This still body closes a GL45 solvent bottle and carries two lines, each crossed by a quarter-turn plug, and an air inlet. From its underside, a collar with a 34.3 mm opening turns on it at 6.6 to 10.3 mm height and has 42.7 mm thread crests to pass; a 35 x 2 mm rubber ring seals toward a 31 to 40 mm glass rim; 1/4-28 fittings for 3.2 mm tube enter the top at 11 mm radius (7 mm deep; air 13.2 mm; all 120° apart) and the bottom at 9.8 mm (8 mm deep). The radial plugs, at 20 mm height, are 7.14 mm across with 6.7 mm tails to 2.7 mm from the axis, flow holes at 10.4 mm, 7 x 1 mm rings and 2.5 x 24 mm upright keeper pins (5.5 mm out, 3.1 mm off-axis); 5,000 cores a year meet water, methanol and acetonitrile at 0.5 bar.

The liquids and the many passages point to solid PTFE, turned from rod and then drilled, reamed and tapped.

- Height is 38 mm: the two ports and the 7 mm plug bore then fit with walls of 1.2 mm above the bore and 2.2 mm below.
- The 42 mm flange passes the collar's crests. A 0.5 mm bead above the collar snaps through its opening and keeps it on.
- The rubber ring sits behind a 0.5 mm lip, slit free from 29 mm diameter outward, so PTFE and not rubber faces the bottle there.
- Plug seats are 7.0 mm, giving 0.14 mm of interference. The thinner inner bores end 2.5 mm from the axis, which leaves 0.9 mm between them.
- Each liquid port ends in a 60° cone (30° to its axis) and a step that stops the tube short of the plug.
- The keeper pins' holes open at the underside, so they vent the plug bores during assembly.

The part in build123d (millimetres):

```python
"""Core."""

from math import radians, tan
from build123d import *

CORE_R = 17
CORE_H = 38
CORE_EDGE = 2
FLANGE_R, FLANGE_H = 21, 6.5  # passes the 42.7 crests of the GL45 nut thread
BEAD_Z, BEAD_W, BEAD_H = 10.3, 2.4, 0.5
PORT_R, LINE_ANGLES, AIR_ANGLE = 11, (-150, -30), 90
RING_D, RING_CORD, RING_GROOVE_W = 35, 2, 1.8  # off the bottle the soft lip gives way by 0.2
LIP_T, LIP_ROOT_R, LIP_SLIT = 0.5, 14.5, 0.6  # a slit frees the lip as far as the neck's bore
UNF_D = 6.35
TAP_DRILL = 5.5
COUNTERSINK = 0.15
UPPER_SCREW, LOWER_SCREW, AIR_SCREW = 7, 8, 13.2  # depth of each screw; the plugs leave the fittings no more room
RUN_OUT, CONE_ANGLE, TUBE_SEAT, PIT = 1.4, 30, 0.7, 0.1
TUBE_BORE = 3.3
PASSAGE_D = 1.6
PASSAGE_OFF = 0.6  # the passage lies off the axis of both its ports, so that a 1.6 tube also stops short of the plug
PASSAGE_R, LOWER_PORT_R = PORT_R - PASSAGE_OFF, PORT_R - 2 * PASSAGE_OFF
COCK_Z = 20
SEAT_D = 7
SEAT_END = 7
PILOT_D, PILOT_END, MOUTH_D, MOUTH_AT = 6.8, 2.5, 8, 16
GLAND_D = 8.7
GLAND_AT = 13.4
GLAND_W = 1.4
KEEPER_D = 2.5
KEEPER_DEPTH = 24.5
KEEPER_AT = 5.5
KEEPER_OFF = 3.1
PIN_TIGHT = 0.1


def turned(*outline, arc=360):
    """A solid of revolution about Z from corners (r, z) or (r, z, fillet); part of a turn is centred on +X."""
    with BuildPart() as solid:
        with BuildSketch(Plane.XZ.rotated((0, 0, -arc / 2))) as section:
            Polygon(*[corner[:2] for corner in outline], align=None)
            for r, z, radius in (corner for corner in outline if len(corner) == 3):
                fillet(section.vertices().sort_by_distance((r, z))[0], radius)
        revolve(axis=Axis.Z, revolution_arc=arc)
    return solid.part


def cone_depth(screw, d):
    """How deep the cone has narrowed to diameter d, in a port whose screw goes in so far."""
    return screw + 2 * RUN_OUT + (TAP_DRILL - d) / 2 / tan(radians(CONE_ANGLE))


def tube_depth(screw):
    return cone_depth(screw, TUBE_BORE) + TUBE_SEAT


def port_depth(screw):
    return cone_depth(screw, PASSAGE_D) + PIT


def port_room(screw):
    """Countersink, thread, sealing cone and the step that stops the tube, from z = 0 down."""
    tapped, floor = screw + RUN_OUT, port_depth(screw)
    with BuildPart() as room:
        add(turned((0, 0), (UNF_D / 2 + COUNTERSINK, 0), (UNF_D / 2, -COUNTERSINK), (UNF_D / 2, -tapped), (TAP_DRILL / 2, -tapped),
                   *[(d / 2, -cone_depth(screw, d)) for d in (TAP_DRILL, PASSAGE_D)], (PASSAGE_D / 2, -floor), (0, -floor)))
        Cylinder(TUBE_BORE / 2, tube_depth(screw), align=(Align.CENTER, Align.CENTER, Align.MAX))
    return room.part


ring_r = (RING_D + RING_CORD) / 2
with BuildPart() as core:
    with BuildSketch(Plane.XZ) as section:
        Rectangle(CORE_R, CORE_H, align=Align.MIN)
        fillet(section.vertices().sort_by_distance((CORE_R, CORE_H))[0], CORE_EDGE)
        Rectangle(FLANGE_R, FLANGE_H, align=Align.MIN)
        for root_r, width in ((RING_D / 2, RING_GROOVE_W), (LIP_ROOT_R, LIP_SLIT)):
            with Locations((root_r, LIP_T)):
                Rectangle(FLANGE_R, width, align=Align.MIN, mode=Mode.SUBTRACT)
        # One bead keeps the collar on; the other seals on the bottle's rim
        for ends in (((CORE_R, BEAD_Z + BEAD_W), (CORE_R, BEAD_Z)), ((ring_r + BEAD_W / 2, 0), (ring_r - BEAD_W / 2, 0))):
            with BuildLine():
                SagittaArc(*ends, BEAD_H)
                Line(*ends)
            make_face()
    revolve(axis=Axis.Z)
    # Air port
    with Locations(Pos(Z=CORE_H)), PolarLocations(PORT_R, 1, AIR_ANGLE):
        add(port_room(AIR_SCREW), mode=Mode.SUBTRACT)
        Hole(TUBE_BORE / 2)
    # Solvent lines: a port at each end, the keeper pin's hole, and a plug bore across
    for angle in LINE_ANGLES:
        with Locations(Rot(Z=angle)):
            add(Pos(PORT_R, 0, CORE_H) * port_room(UPPER_SCREW), mode=Mode.SUBTRACT)
            add(Pos(X=LOWER_PORT_R) * Rot(X=180) * port_room(LOWER_SCREW), mode=Mode.SUBTRACT)
            with Locations((PASSAGE_R, 0)):
                Hole(PASSAGE_D / 2)
            with Locations(Pos(KEEPER_AT, KEEPER_OFF) * Rot(X=180)):
                Hole((KEEPER_D - PIN_TIGHT) / 2, KEEPER_DEPTH)
        for d, start, end in ((PILOT_D, PILOT_END, CORE_R), (SEAT_D, SEAT_END, CORE_R),
                              (MOUTH_D, MOUTH_AT, CORE_R), (GLAND_D, GLAND_AT, GLAND_AT + GLAND_W)):
            with BuildSketch(Plane.YZ.rotated((0, 0, angle)).offset(start)):
                with Locations((0, COCK_Z)):
                    Circle(d / 2)
            extrude(amount=end - start, mode=Mode.SUBTRACT)

result = core.part
```
